Design the plunger that carries a clamping pad on a boring machine: it slides in a tube and a spring pushes it out. 1,200 a year, four to a machine.

Heights are from the tube's lower mouth. A plastic guide with a 14 bore fills the mouth and ends 12 above it. Beyond it the tube is 28.5 in bore and ends in a flat wall at 114. The spring is 27 outside and 22.8 inside, 130 long when free and 27.3 when solid, at 1.17 N/mm; it bears on that wall and should start at about 40 N.

Fully out, the plunger rests on the guide, and the pad's top face is 87 below the mouth. The pad has an M8 thread 22 deep. It must be able to retract 57, and the spring must never close solid.

The surroundings are full of wood dust, and there is no lubrication.

One turned piece does four jobs. The sliding part is 13.9 mm in diameter and 99 mm long, from the pad at -87 to the guide's end at 12.

A collar of 28.3 mm rests on the guide and carries the spring. It is 6 mm thick, which leaves the spring 114 - 18 = 96 mm, so it starts at (130 - 96) × 1.17 = 40 N. With 0.1 mm of play a side, the collar is also the upper guide in the tube.

Above it an 18 mm stem ends the stroke. It is 37.5 mm long and meets the end wall after 58.5 mm of travel. The spring is then also 37.5 mm long, 10 mm short of solid. The tube keeps the spring centred, with 0.75 mm of play a side; the stem stands 2.4 mm clear inside it.

The lower end is an M8 stud, 19 mm long, with a relief so that the pad seats on the shoulder. C45 with hard chrome resists the dust and slides dry in plastic.

CAD program (FreeCAD, mm):

```python
"""Hold down rod. Stud for the pad, rod, collar for the spring, and a stem that ends the stroke.

z = 0 is the shoulder on which the pad seats; fully out, it is 87 below the tube's mouth.
"""

import FreeCAD as App
import Part
from FreeCAD import Vector

EDGE, LEAD = 0.5, 1
BASE_H = 730
FRAME_H = 80
TOP_T = 10
TABLE_Z = BASE_H + FRAME_H + TOP_T
DEPTH_RANGE = 51
HOLD_TRAVEL = DEPTH_RANGE + 7.5
ARM_Z = 1069
BARREL_L = 129
BARREL_BORE = 28.5
BARREL_END = 15
GUIDE_L = 12
STUD_RELIEF = (6, 2.5)
PAD_H = 32
PAD_Z = TABLE_Z + 1
PLUNGER_D, PLUNGER_HEAD, PLUNGER_STUD, PLUNGER_STEM, PLUNGER_PLAY = 14, 6, 19, 18, 0.1
PLUNGER_COLLAR = BARREL_BORE - 2 * PLUNGER_PLAY
PLUNGER_L = ARM_Z - BARREL_L + GUIDE_L - PAD_Z - PAD_H
SPRING_L = BARREL_L - BARREL_END - GUIDE_L - PLUNGER_HEAD
PLUNGER_TOP = PLUNGER_L + PLUNGER_HEAD + SPRING_L - HOLD_TRAVEL


def rims(part, d, *levels):
    """The circular edges of one diameter at the given heights."""
    return [e for e in part.Edges if isinstance(e.Curve, Part.Circle)
            and abs(2 * e.Curve.Radius - d) < 0.001 and any(abs(e.Curve.Center.z - z) < 0.001 for z in levels)]


def stepped(start, *steps):
    """Stacks (diameter, up to z) steps that follow each other from z = start."""
    cylinders = []
    for d, end in steps:
        cylinders.append(Part.makeCylinder(d / 2, end - start, Vector(0, 0, start)))
        start = end
    return cylinders[0].multiFuse(cylinders[1:]).removeSplitter().Solids[0]


rod, seat = PLUNGER_D - PLUNGER_PLAY, PLUNGER_L + PLUNGER_HEAD
neck, relief = STUD_RELIEF
p = stepped(-PLUNGER_STUD, (8, -relief), (neck, 0), (rod, PLUNGER_L), (PLUNGER_COLLAR, seat), (PLUNGER_STEM, PLUNGER_TOP))
p = p.makeChamfer(EDGE, rims(p, rod, 0) + rims(p, PLUNGER_COLLAR, PLUNGER_L, seat))
p = p.makeChamfer(LEAD, rims(p, 8, -PLUNGER_STUD) + rims(p, PLUNGER_STEM, PLUNGER_TOP))

result = p
Part.show(result)
```
